Users of a bench furnace must not be able to touch its hot can, 144 mm across and 219 mm high, from the front or sides, while room air must still rise past the can to cool it. Five ceramic spacers stand out 12 mm from the can, each with a flat 12 mm end and a bore for a 3.5 mm screw: one at the front, 192.5 mm above the can's lower end, and two at 143° to either side of the front, at 30.5 and 192.5 mm. A plate 154 mm wide and 160 mm deep lies centred under it, a hinge post 46 mm wide runs up its back to 20 mm behind it, and the furnace may be 200 mm wide at most; the part bears only its own weight and the push of a hand, and 2,000 are made a year.

A rolled sheet on the spacers gives an air gap of about 12 mm all the way up. I use 1 mm DC01, punched flat while the slots are easy to reach, then rolled and powder coated.

The inside radius is 84.2 mm, not 84: a curved sheet on a flat 12 mm end rests on the end's edges, at √(84² + 6²). The sheet is 215 mm high and starts 4 mm above the plate, which brings it level with the can's top; air enters underneath and leaves at the open top. A sheet 200 mm high, centred on the same spacers, would fail to guard the can's two ends: the top 7.5 mm of the can (219 − 211.5) would stand above the sheet, covered only by a thin steel ring that gets as hot, and a fingertip would fit through the 11.5 mm gap below. The rows are set out from mid-height, which puts the screw holes 4 + 26.5 = 30.5 mm and 4 + 188.5 = 192.5 mm up the can, on their spacers.

The plate must grow too, and I ask its designer for 172 mm each way, well within the 200 mm allowed. At 154 mm it ends 7.2 mm inside the sheet at the sides (84.2 − 77), which leaves a slanting gap of √(7.2² + 4²) = 8.2 mm, still enough for a small fingertip. At 172 mm it reaches under the whole sheet, 170.4 mm across, and only the 4 mm stays open.

More air comes in through 140 slots, in ten rows of fourteen. They are 15 mm long but only 4 mm wide, too narrow for a finger. About 14.5 mm of steel stays between neighbours in a row.

The sheet covers 300°. The 60° left open behind is 84 mm wide and clears the hinge post by 19 mm on each side. Five 4 mm holes take the screws.

CAD program (build123d, mm):

```python
"""Guard, upright on the can's axis with its front toward -y. z = 0 is its lower edge, 4 mm above the can's lower end."""

from math import hypot
from build123d import *

T = 1  # sheet thickness
ST35_CLEAR = 4
CAN_R = 72
SPACER_L = 12
SPACER_TIP = 12
SLOT_L, SLOT_W, SLOT_PITCH = 15, 4, 18
GUARD_H = 215  # ends level with the can's top
GUARD_ARC = 300
GUARD_ROWS = 10
GUARD_COLUMNS = 14
GUARD_STEP = 20
GUARD_R = hypot(CAN_R + SPACER_L, SPACER_TIP / 2)  # inside: it bears on the spacers' rims
GUARD_LEVELS = [GUARD_H / 2 + (k - (GUARD_ROWS - 1) / 2) * SLOT_PITCH for k in range(GUARD_ROWS)]
GUARD_ANGLES = [(k - (GUARD_COLUMNS - 1) / 2) * GUARD_STEP for k in range(GUARD_COLUMNS)]
GUARD_SLOTS = [(a, z) for a in GUARD_ANGLES for z in GUARD_LEVELS]
GUARD_SCREWS = [(0, GUARD_LEVELS[-1])] + [(a, GUARD_LEVELS[k]) for a in (-143, 143) for k in (0, -1)]


def radial(angle, r, z):
    """A place on a round wall, its z pointing outward."""
    return Rot(0, 0, angle) * Pos(0, -r, z) * Rot(90, 0, 0)


r = GUARD_R
t = T
h = GUARD_H
arc = GUARD_ARC
slots = GUARD_SLOTS
holes = [(a, z, ST35_CLEAR) for a, z in GUARD_SCREWS]

with BuildPart() as slot:
    with BuildSketch():
        SlotOverall(SLOT_L, SLOT_W)
    extrude(amount=2 * t, both=True)
with BuildPart() as strip:
    with BuildSketch(Plane.XZ.rotated((0, 0, -90 - arc / 2))):
        with Locations((r, 0)):
            Rectangle(t, h, align=Align.MIN)
    revolve(axis=Axis.Z, revolution_arc=arc)
    if slots:
        with Locations(*[radial(a, r, z) for a, z in slots]):
            add(slot.part, mode=Mode.SUBTRACT)
    for a, z, d in holes:
        with Locations(radial(a, r, z)):
            Cylinder(d / 2, 4 * t, mode=Mode.SUBTRACT)

result = strip.part
```
